This case surrounds the generator behind a drone's two-stroke engine. The datum is the engine's rear flange, z backward along the crankshaft.

The flange is 84 mm across. Its 40 mm spigot, 14 mm long, centres both your part and the stator, whose foot seats at z = 5. Four M6 bolts on a 56 mm circle, at 45°, clamp stator and case to the engine. The spinning rotor is a steel bell round the windings, 138 mm across, from z = 13 to 57. It is open toward the engine and has six 22 mm holes in its back.

A sheet lid, 157 mm inside, closes the back. Its rim starts at z = 58 and its inner face lies at z = 71. M2.5 screws enter radially at z = 62, at 45° and every 90° on.

Cooling air must pass the windings. Three 5.5 mm leads go out toward the engine at radius 56. Peak torque is 14 N m, in starting; the top speed is 7,500 rpm, with steady vibration. We make 120 a year.

Everything here is round and must run true to the crankshaft, so I turn the cup from 6061-T6, from both ends, and anodise it.

The floor is the 5 mm between flange and stator. The bolts clamp it, and 14 N m on a 56 mm circle is only 125 N a bolt. The outside is 160 mm. Behind z = 18 the wall is 4 mm, which leaves 7 mm round the rotor.

Air enters through eight 20 mm holes in the floor, on a 112 mm circle. Their inner edges lie at radius 46, clear of the flange's 42, and the leads leave through one of them. It goes out through twelve 11 mm holes in the wall at z = 42, outside the rotor's bell. The inlets total 2,510 mm² and the outlets 1,140.

With 7 mm all along the bell, 3,190 mm², that air would miss the windings and go from the floor straight to the outlets. So the bore is 140 mm from the floor to z = 18, and opens to 152 mm only beyond. The 1 mm left round the bell's front is 440 mm², so most of the air has to go through the windings, out at the rotor's back and forward over the bell to the outlets. The thicker wall there costs 97 g.

On bare edges, vibration would chafe the leads through to the case. So their hole gets a rubber grommet for a 20 mm hole in 5 mm plate, with a 14 mm bore; the three leads together measure 11.9 mm. Its lips are at most 26 mm across, which keeps them 1 mm clear of the engine's flange and of the case's bore. The other seven inlets still give 2,200 mm².

At the back the wall steps down to 156.8 mm outside, so the lid slips on. The 2.4 mm left there takes the M2.5 threads.

The model, in CadQuery:

```python
"""Generator housing. Cooling air comes in through its floor and leaves through its wall."""

import math
import cadquery as cq

GENERATOR_D = 160
GENERATOR_L = 71
GENERATOR_FLOOR = 5
GENERATOR_WALL = 4
GENERATOR_THROAT_D, GENERATOR_THROAT_END = 140, 18  # close round the front of the rotor's bell, so that the air goes through the windings
GENERATOR_PCD, GENERATOR_PILOT, GENERATOR_VENTS, GENERATOR_INLET_PCD = 56, 40, 12, 112
LID_T, LID_RIM, LID_R = 1.5, 13, 6
CLEAR = {2.5: 2.9, 3: 3.4, 4: 4.5, 5: 5.5, 6: 6.6, 8: 9}


def polar(r, angle):
    return r * math.cos(math.radians(angle)), r * math.sin(math.radians(angle))


def circle_of(pcd, count, first=0):
    return [polar(pcd / 2, first + 360 * i / count) for i in range(count)]


LID_SEAT_R = GENERATOR_D / 2 - LID_T
GENERATOR_PROFILE = [(GENERATOR_PILOT / 2 + 0.5, 0), (GENERATOR_D / 2 - 2, 0), (GENERATOR_D / 2, 2), (GENERATOR_D / 2, GENERATOR_L - LID_RIM), (LID_SEAT_R - 0.1, GENERATOR_L - LID_RIM),
                     (LID_SEAT_R - 0.1, GENERATOR_L - LID_R + 0.5), (LID_SEAT_R - 0.6, GENERATOR_L - LID_R + 1), (GENERATOR_D / 2 - GENERATOR_WALL, GENERATOR_L - LID_R + 1),
                     (GENERATOR_D / 2 - GENERATOR_WALL, GENERATOR_THROAT_END), (GENERATOR_THROAT_D / 2, GENERATOR_THROAT_END), (GENERATOR_THROAT_D / 2, GENERATOR_FLOOR),
                     (GENERATOR_PILOT / 2, GENERATOR_FLOOR), (GENERATOR_PILOT / 2, 0.5)]
GENERATOR_BOLTS = circle_of(GENERATOR_PCD, 4, 45)
LID_SCREW_Z, LID_SCREW_ANGLES = GENERATOR_L - 9, (45, 135, 225, 315)


def radial_hole(z, angle, d):
    """A cutter through the wall, square to the axis."""
    return (
        cq.Workplane("YZ", origin=(GENERATOR_D / 2 - GENERATOR_WALL - 1, 0, z))
        .circle(d / 2)
        .extrude(GENERATOR_WALL + 2)
        .rotate((0, 0, 0), (0, 0, 1), angle)
    )


housing = cq.Workplane("XZ").polyline(GENERATOR_PROFILE).close().revolve(360, (0, 0), (0, 1))

floor_holes = (
    cq.Workplane("XY")
    .pushPoints(GENERATOR_BOLTS).circle(CLEAR[6] / 2).extrude(GENERATOR_FLOOR)
    .pushPoints(circle_of(GENERATOR_INLET_PCD, 8)).circle(20 / 2).extrude(GENERATOR_FLOOR)  # one gets a grommet, for the leads
)
housing = housing.cut(floor_holes)

for i in range(GENERATOR_VENTS):
    housing = housing.cut(radial_hole(42, 360 * i / GENERATOR_VENTS, 11))
for a in LID_SCREW_ANGLES:
    housing = housing.cut(radial_hole(LID_SCREW_Z, a, 2.5))

result = housing
```
